Inside a wheel motor, one piece has to carry the rear end of the rotor shaft and the parking brake. Take the shoulder in the motor housing's bore as datum; "behind" is towards the brake.

- The housing's bore is 101.0 mm behind the shoulder and 100.06 mm ahead of it.
- Shaft bearing 12 x 28 x 8: from 2 mm behind to 6 mm ahead. A wave washer, 1.4 mm high when fitted, pushes it forward with 40 N.
- Brake: 83.5 mm across, its face 5 mm behind, held by three M3 screws on a 74 mm circle. It must be central to the shaft and gives 5 N m.
- The stator's winding ends 2 mm ahead, from radius 39 mm outwards.
- Three phase leads and one sensor lead pass to the rear, each in a soft sleeve 5.7 mm across, outside the brake.
- The shaft turns at up to 1,200 rpm.
- 180 needed a year.

Everything here has to share the shaft's axis, so the shield is turned from 6061 bar, with its rim and bearing seat cut in one chucking.

The rim is 101.09 mm across, a press fit in the housing, and stops on the shoulder. The web is 5 mm thick and stays 2 mm clear of the winding. A 38 mm boss carries the bearing forward, inside the ring of the winding. The outer ring has to slide in its seat, so that the wave washer can push it. Pressing in the rim, 0.09 mm oversize, squeezes the web at about 30 MPa and closes the seat by about 0.02 mm. The seat is therefore turned to 28.03 mm, which closes to about 28.01 mm; one turned to 28.01 mm would lose twice its play and grip the ring. A 1.6 mm lip behind the seat holds the washer.

A recess 83.6 mm across and 1 mm deep centres the brake without dowels. The three M3 threads go right through the web; each takes 5 / 3 / 0.037 = 45 N. Four 5.5 mm holes at radius 46 mm lie in the rim, clear of the brake.

The model, in FreeCAD:

```python
"""Bearing shield. z points ahead, and the housing's shoulder is at z = -48."""

import math
import FreeCAD as App
import Part
from FreeCAD import Vector

SHIELD_R, SHIELD_Z, SHIELD_T, REAR_BEARING_Z, WAVE_GAP = 50.5, -53, 5, -50, 1.4
BRAKE_D = 83.5
BRAKE_SCREW_R = 37
LEAD_R = 46
LEAD_D = 5.5
LEAD_ANGLES = (0, 90, 180, 270)


def polar(r, angle):
    return r * math.cos(math.radians(angle)), r * math.sin(math.radians(angle))


def ring_of(r, count, start=0):
    return [polar(r, start + 360 * k / count) for k in range(count)]


def holes(z, centres, d, depth):
    return [Part.makeCylinder(d / 2, depth, Vector(x, y, z)) for x, y in centres]


def turned(profile):
    """Revolves a half section (radius, z) about z."""
    points = [Vector(r, 0, z) for r, z in profile]
    face = Part.Face(Part.makePolygon(points + points[:1]))
    return face.revolve(Vector(0, 0, 0), Vector(0, 0, 1), 360)


SHIELD_TOP, WAVE_Z, LEADS = REAR_BEARING_Z + 8, REAR_BEARING_Z - WAVE_GAP, [polar(LEAD_R, angle) for angle in LEAD_ANGLES]
BEARING_SHIELD = [(11, SHIELD_Z), (BRAKE_D / 2 + 0.05, SHIELD_Z), (BRAKE_D / 2 + 0.05, SHIELD_Z - 1), (SHIELD_R + 0.045, SHIELD_Z - 1), (SHIELD_R + 0.045, SHIELD_Z + SHIELD_T - 0.5), (SHIELD_R - 0.3, SHIELD_Z + SHIELD_T),
                  (19, SHIELD_Z + SHIELD_T), (19, SHIELD_TOP), (14.5, SHIELD_TOP), (14.015, SHIELD_TOP - 0.5), (14.015, WAVE_Z), (11, WAVE_Z)]  # pressing in the rim closes the seat to 28.01


def make_bearing_shield():  # its recess centres the brake
    shield = turned(BEARING_SHIELD)
    shield = shield.cut(holes(SHIELD_Z, ring_of(BRAKE_SCREW_R, 3, 60), 3, SHIELD_T))
    shield = shield.cut(holes(SHIELD_Z - 1, LEADS, LEAD_D, SHIELD_T + 1))  # one for each phase, one for the sensors
    return shield.removeSplitter()


result = make_bearing_shield()
Part.show(result)
```
